- Closes one jaw of a 200 A meter socket by pressing a rocking contact toward a fixed one.
- Datum: the rocker's pivot, a 3 mm rivet; "up" is toward the meter, "back" is away from the fixed contact's web; mm.
- The fixed contact's two wings are 30 over their outsides. Each carries a peg, 3 across and 1.5 high, 10 below the pivot and 1.5 in front of it.
- Push on the rocker's back about 16 up. With the jaw empty that face lies 4.6 in front of the pivot.
- Force: 80 to 150 N with a meter blade in.
- From empty, the rocker swings back up to 6.3° when the meter is released.
- A live blade of the same pole sweeps past 10.5 behind the pivot.
- At one of the two middle jaws, the shield's plastic well for the seventh jaw stands 7.6 behind the pivot.
- 120,000 a year.

The force has to come from a leaf only about 24 mm long, whose tip also gives way by 16 × sin 6.3° = 1.8 mm between empty and released. That calls for hard spring steel: C45 strip 1.52 thick, stamped soft in a progressive die, hardened to 48 HRC and coated with zinc flake.

The clip is a U, 30.2 inside, that slips over the wings from behind. The rivet passes through both cheeks. Slots open to the front slide over the pegs and take the turning force: 130 × 16/10 = 208 N, shared by two.

The leaf is cut from the U's back, 13.5 wide, rooted 5 below the pivot and bent 31° inward. Slits 4.5 wide with round ends ease its root, yet I estimate it close to yield there when released, so its life must be tested. The clamp force, estimated at 130 N, comes partly from forming the leaf 3° further in than the 28° at which it lies in an empty jaw. Formed to 28° it would miss the 80 N: a meter blade moves its tip by 0.6 and the 3° add 1.0, so that only about 130 × 0.6/1.6 = 49 N would be left.

The back stands 7.3 behind the pivot, 3 clear of the passing blade but only 0.3 clear of the shield's well.

The part in FreeCAD (millimetres):

```python
"""Spring clip. About the pivot. The leaf bears on the moving contact's back, the cheeks' slots on the pegs.

The leaf is drawn as it is formed, 3 degrees further in than it lies in an empty jaw.
PIVOT_X, CLIP_X and the x of PEG_AT count from the middle of the meter blade.
"""

from math import cos, radians, tan
import FreeCAD as App
import Part
from FreeCAD import Vector

SIDES = (-1, 1)
BLADE_T = 2.4
PIVOT_X = 7.5
PIVOT_HOLE = 3.1
JAW_W = 30  # a flat for the whole blade between the wings' bends
PEG_AT = (6, -10)
PEG_D = 3
ROCKER_T = 2.28
REST = 3.5
RELIEF = 0.4  # the rocker's face stands off the meter blade at the pivot, so that a released jaw frees the blade's tip too
CLIP_T, CLIP_R, CLIP_X, CLIP_TOP, CLIP_LOW = 1.52, 2.3, 13.3, 19, -16.5  # heights
CLIP_W = JAW_W + 0.2 + 2 * CLIP_T
LEAF_W, LEAF_ROOT, LEAF_TIP, LEAF_ANGLE, SLIT = 13.5, -5, 16, 28, 4.5  # wide, round-ended slits ease the leaf's root
LEAF_FREE = 3  # degrees of preload, on top of the angle at which the leaf lies in an empty jaw


def turned(vector, angle):
    return App.Rotation(Vector(0, 0, 1), angle).multVec(vector)


def bent(corners, t, r):
    """Section of a strip that is bent at the corners of its middle line, to one inside radius."""
    corners = [Vector(x, y, 0) for x, y in corners]
    middle_r = r + t / 2

    def aside(along):
        return Vector(along.y, -along.x, 0) * (t / 2)

    edges = []
    at = corners[0] - aside((corners[1] - corners[0]).normalize())
    for path in (corners, corners[::-1]):  # up one side of the strip and down the other
        start = path[0] + aside((path[1] - path[0]).normalize())
        edges.append(Part.LineSegment(at, start).toShape())
        at = start
        for before, corner, after in zip(path, path[1:], path[2:]):
            a, b = (corner - before).normalize(), (after - corner).normalize()
            turn = a.getAngle(b)
            inward = (b - a).normalize()
            centre = corner + inward * (middle_r / cos(turn / 2))
            setback = middle_r * tan(turn / 2)
            begin = corner - a * setback + aside(a)
            end = corner + b * setback + aside(b)
            middle = centre - inward * (begin - centre).Length
            edges.append(Part.LineSegment(at, begin).toShape())
            edges.append(Part.Arc(begin, middle, end).toShape())
            at = end
        end = path[-1] + aside((path[-1] - path[-2]).normalize())
        edges.append(Part.LineSegment(at, end).toShape())
        at = end
    return Part.Face(Part.Wire(edges))


back, half, front = CLIP_X - PIVOT_X + CLIP_T / 2, (CLIP_W - CLIP_T) / 2, -4
tip = turned(Vector(BLADE_T / 2 + RELIEF + ROCKER_T - PIVOT_X, LEAF_TIP, 0), REST)
tip = tip + turned(Vector(CLIP_T / 2, 0, 0), LEAF_ANGLE)

clip = bent([(front, -half), (back, -half), (back, half), (front, half)], CLIP_T, CLIP_R)
clip.translate(Vector(0, 0, CLIP_LOW))
clip = clip.extrude(Vector(0, 0, CLIP_TOP - CLIP_LOW))

# the cheeks' front corners
corner_edges = [
    e for e in clip.Edges
    if abs(e.CenterOfMass.x - front) < 0.01 and abs(e.Length - CLIP_T) < 0.01
]
clip = clip.makeFillet(1.5, corner_edges)

# pivot hole, and slots that are open to the front
across = Vector(0, 1, 0)
slot_w = PEG_D + 0.3
slot_end = PEG_AT[0] - PIVOT_X + PEG_D / 2
clip = clip.cut([
    Part.makeCylinder(PIVOT_HOLE / 2, 2 * CLIP_W, Vector(0, -CLIP_W, 0), across),
    Part.makeBox(10 - slot_w / 2, 2 * CLIP_W, slot_w, Vector(slot_end - 10, -CLIP_W, PEG_AT[1] - slot_w / 2)),
    Part.makeCylinder(slot_w / 2, 2 * CLIP_W, Vector(slot_end - slot_w / 2, -CLIP_W, PEG_AT[1]), across),
])

window_w = LEAF_W + 2 * SLIT
window = [Part.makeBox(2 * CLIP_T, window_w, 30, Vector(back - CLIP_T, -window_w / 2, LEAF_ROOT))]
for s in SIDES:  # the slits end round
    slit_at = Vector(back - CLIP_T, s * (LEAF_W + SLIT) / 2, LEAF_ROOT)
    window.append(Part.makeCylinder(SLIT / 2, 2 * CLIP_T, slit_at, Vector(1, 0, 0)))
clip = clip.cut(window)

bend = tip.y - (back - tip.x) / tan(radians(LEAF_ANGLE))
knee = Vector(back, bend, 0)
tip = knee + turned(tip - knee, LEAF_FREE)  # from where it lies to where it is formed
leaf = bent([(back, LEAF_ROOT), (back, bend), (tip.x, tip.y)], CLIP_T, CLIP_R).extrude(Vector(0, 0, LEAF_W))
leaf.Placement = App.Placement(Vector(0, LEAF_W / 2, 0), App.Rotation(Vector(1, 0, 0), 90))

result = clip.fuse(leaf).removeSplitter()
Part.show(result)
```
